- Left arm of a tilting frame that carries an engine and a snow head.
- Datum: pivot axis and the machine's centre plane.
- Pivot tube, 35 mm outside, passes through the arm. The chassis wall is 158 mm from the centre plane.
- Head: flat wall 492 ahead of the pivot, with M10 weld nuts 126 from the centre plane, 100 and 338 below the pivot. Pull at each: up to 1 kN.
- Engine deck: underside 48 below the pivot, from the head back to 260 ahead, then rising at 18° for 200.
- A cross tube, 40 square, meets the arm 314 ahead and 68 below; it brings 2 kN from the lift actuator.
- A 256 mm belt pulley turns 458 ahead and 206 below. Fingers must not reach it from the side.
- 500 a year; snow and salt.

One plate can be arm, deck support and belt guard at once, so I cut it from 4 mm S355 and let its outline follow the neighbours. The top edge runs along the deck's underside and up its slope for welding. At the head the plate is 308 mm deep and covers the pulley; toward the pivot it narrows to a 58 mm round eye with a 35.2 mm hole for the tube.

The head bolts on through two tabs bent inward, which saves separate brackets. Each tab is 36 mm wide and its bolt lies 20 mm from the middle of the plate. At 1 kN that gives 1,000 x 20 / (36 x 4² / 6) = 208 MPa where the bend meets the plate, under the yield of 355.

Between the tabs the plate runs on to 2 mm from the head's wall. Without that, the tabs' bends would leave an open gap beside the pulley.

The model, in CadQuery:

```python
"""Left lift side, with the frame level.

x runs rearward, y up and z outward. The pivot axis is at x = 960, y = 440; z = 0 is the plate's inner face, 144 from the machine's centre plane.
"""

from math import cos, radians, sin
import cadquery as cq

SHEET, PLATE = 2, 4
CLEAR = {4: 4.5, 5: 5.5, 6: 6.6, 8: 9, 10: 11, 12: 13, 16: 16.5}  # bolt holes
PIVOT_Y, PIVOT_Z = 960, 440
LIFT_X, DECK_Z, DECK_BEND_Y, TAIL_SLOPE, TAIL_L = 148, 396, 700, 18, 200
PIVOT_TUBE_D, HEAD_BOLT_X, HEAD_BOLT_Z, HEAD_TAB = 35, 126, (102, 340), 18
BULKHEAD_Y = 464
FRAME_Y = BULKHEAD_Y + PLATE


def polar(r, angle, about=(0, 0)):
    return (about[0] + r * cos(radians(angle)), about[1] + r * sin(radians(angle)))


TAIL = [(DECK_BEND_Y, DECK_Z - PLATE), polar(TAIL_L, TAIL_SLOPE, (DECK_BEND_Y, DECK_Z - PLATE))]


def make_left_lift_side():
    y, top, (low, high) = FRAME_Y + 2 * PLATE, DECK_Z - PLATE, HEAD_BOLT_Z
    front, relief = FRAME_Y + SHEET, HEAD_TAB + PLATE  # between the tabs the side runs on to the bulkhead, and keeps fingers from the pulley
    above = lambda z: [(front, z + relief), (y + SHEET, z + relief), (y + SHEET, z + HEAD_TAB), (y, z + HEAD_TAB)]
    below = lambda z: [(y, z - HEAD_TAB), (y + SHEET, z - HEAD_TAB), (y + SHEET, z - relief), (front, z - relief)]

    part = (
        cq.Workplane("XY")
        .polyline([(y, low - HEAD_TAB), (510, low - HEAD_TAB), (690, 300), (PIVOT_Y + 12, PIVOT_Z - 26), (PIVOT_Y, PIVOT_Z + 27), TAIL[1], TAIL[0],
                   (front, top), *above(high), *below(high), *above(low)])
        .close()
        .extrude(PLATE)
    )
    for corner, radius in ((TAIL[0], 2 * PLATE), ((510, low - HEAD_TAB), 15), ((690, 300), 60)):
        part = part.edges(cq.selectors.NearestToPointSelector((*corner, PLATE / 2))).fillet(radius)

    pivot = cq.Workplane("XY", origin=(PIVOT_Y, PIVOT_Z, 0))
    part = part.union(pivot.circle(58 / 2).extrude(PLATE))
    part = part.cut(pivot.circle((PIVOT_TUBE_D + 0.2) / 2).extrude(PLATE))

    bend = (y, -PLATE)  # centre of the tabs' bend
    for z in HEAD_BOLT_Z:
        tab = (
            cq.Workplane("XZ", origin=(0, z + HEAD_TAB, 0))
            .moveTo(y, PLATE)
            .threePointArc(polar(2 * PLATE, 135, bend), (FRAME_Y, -PLATE))
            .lineTo(FRAME_Y, -PLATE - 30)
            .lineTo(FRAME_Y + PLATE, -PLATE - 30)
            .lineTo(FRAME_Y + PLATE, -PLATE)
            .threePointArc(polar(PLATE, 135, bend), (y, 0))
            .close()
            .extrude(2 * HEAD_TAB)
            .edges("|X").edges("<Z").fillet(4)
        )
        bolt = (
            cq.Workplane("YZ", origin=(FRAME_Y, z, HEAD_BOLT_X - LIFT_X + PLATE))
            .circle(CLEAR[10] / 2)
            .extrude(y - FRAME_Y)
        )
        part = part.union(tab).cut(bolt)
    return part


result = make_left_lift_side()
```
